- Reinforces the 1.5 mm side wall of a delivery robot where two wheel axles pass through.
- Datum: midway between the axles, on the wall's outer face; x along the robot, z up. The wall's lower edge is at z = -50.
- Bearing housings at (±177, 0): spigot 46 mm across and 2.8 long with a 0.5 chamfer, flange 74 across, three M5 screws on a 62 circle, one straight above the axle.
- M5 threads behind the wall: (±24, 29), (0, -31) and (±222, 28).
- A floor flange behind the wall can be riveted at z = -41.5, x = ±70 and ±205.
- A belt tensioner's two M4 screws pass at x = -18, z = -4 and -28. They move 4 mm up and 8 down. A cover of 12 x 57 mm under their heads moves with them and keeps spray out of their slots.
- Load: 1 kN radially at each housing.
- Spray and grit. Ten a year.

A thin wall alone is a poor seat for a bearing housing, so this plate spreads the load over the whole side. It is laser-cut from 3 mm 5052, brushed at the edges and powder coated.

Three millimetres take the full length of the housing's spigot. Less its chamfer, the pressure there is 1000 N / (46 x 2.3) = 9.5 MPa. The axle holes are 46.25 mm, which leaves 0.25 mm for fitting. They must be masked when the plate is coated: the usual 0.06 to 0.1 mm of powder all round would take 0.12 to 0.2 mm of that.

The outline is 468 x 90 mm, from the wall's lower edge to 40 mm above the axles. That takes in every screw, and the four rivets tie the plate to the floor as well as the wall. Two upright slots, 4.5 mm wide with 12 mm of travel, let the tensioner be set from outside.

Two windows of 70 x 50 mm lie between the fixings, where no load enters. They save about 55 g, and the wall behind stays closed.

The model, in CadQuery:

```python
"""Axle plate. y points outward from the robot's middle, so the wall's outer face, where the brief has its datum, is at y = 175."""

import math
import cadquery as cq

TYRE_D = 280
AXLE_Z = TYRE_D / 2
WHEELBASE = 354
FLOOR_Z = 90
HALF_W = 175
PLATE = 3
BRUSHED = 0.3  # the edges of outline and windows are broken by brushing; the other holes stay sharp
RIVET_EDGE = 8.5  # rivets stand clear of the bend
FLOOR_RIVETS = (-205, -70, 70, 205)  # from the middle of the wheelbase
DRIVE_L, PLATE_TOP = 468, 40  # the plate's length, and its top above the axles
PLATE_SCREWS = ((-24, 29), (24, 29), (0, -31))
ARM_X, ARM_Z, ARM_PITCH = -18, -16, 24  # the idler arm's two screws
ARM_SCREWS = [(ARM_X, ARM_Z + s * ARM_PITCH / 2) for s in (1, -1)]
PLATE_WINDOW, PLATE_WINDOW_X = (70, 50), 92  # behind the tyres
IDLER_UP = 4
IDLER_DOWN = 8
SPACER_X = 222
SPACER_Z = 28
HOUSING_PCD = 62
SPIGOT_D = 46
SPIGOT_PLAY = 0.25
AXLES_X = (WHEELBASE / 2, -WHEELBASE / 2)  # driven, trailing
PLATE_Y = HALF_W + PLATE
CLEAR = {3: 3.4, 4: 4.5, 5: 5.5, 6: 6.6, 8: 9}  # ISO 273
RIVET_HOLE = 4.2
SIDES = (-1, 1)


def ring(pcd, count, start=0):
    return [(pcd / 2 * math.cos(a), pcd / 2 * math.sin(a)) for a in (math.radians(start + k * 360 / count) for k in range(count))]


FLANGE_HOLES = ring(HOUSING_PCD, 3, -90)
HOUSING_HOLES = [(x + u, -v) for x in AXLES_X for u, v in FLANGE_HOLES]
SPACER_HOLES = [(s * SPACER_X, SPACER_Z) for s in SIDES]
PLATE_RIVETS = [(x, FLOOR_Z + RIVET_EDGE - AXLE_Z) for x in FLOOR_RIVETS]
PLATE_H = AXLE_Z - FLOOR_Z + PLATE_TOP

windows = (
    cq.Workplane("XZ", origin=(0, PLATE_Y, 0))
    .pushPoints([(s * PLATE_WINDOW_X, 0) for s in SIDES])
    .rect(*PLATE_WINDOW)
    .extrude(PLATE)
    .edges("|Y")
    .fillet(10)
)

plate = (
    cq.Workplane("XZ", origin=(0, PLATE_Y, 0))
    .moveTo(0, PLATE_TOP - PLATE_H / 2)
    .rect(DRIVE_L, PLATE_H)
    .extrude(PLATE)
    .edges("|Y")
    .fillet(4)
    .cut(windows)
    .faces("|Y")
    .edges()
    .chamfer(BRUSHED)
)

# The holes that side panel and axle plate share.
plate = (
    plate.pushPoints([(x, 0) for x in AXLES_X])
    .circle((SPIGOT_D + SPIGOT_PLAY) / 2)
    .cutThruAll()
    .pushPoints([*HOUSING_HOLES, *PLATE_SCREWS, *SPACER_HOLES])
    .circle(CLEAR[5] / 2)
    .cutThruAll()
    .pushPoints(PLATE_RIVETS)
    .circle(RIVET_HOLE / 2)
    .cutThruAll()
    .pushPoints([(x, z + (IDLER_UP - IDLER_DOWN) / 2) for x, z in ARM_SCREWS])
    .slot2D(IDLER_UP + IDLER_DOWN + CLEAR[4], CLEAR[4], 90)
    .cutThruAll()
)

result = plate
```
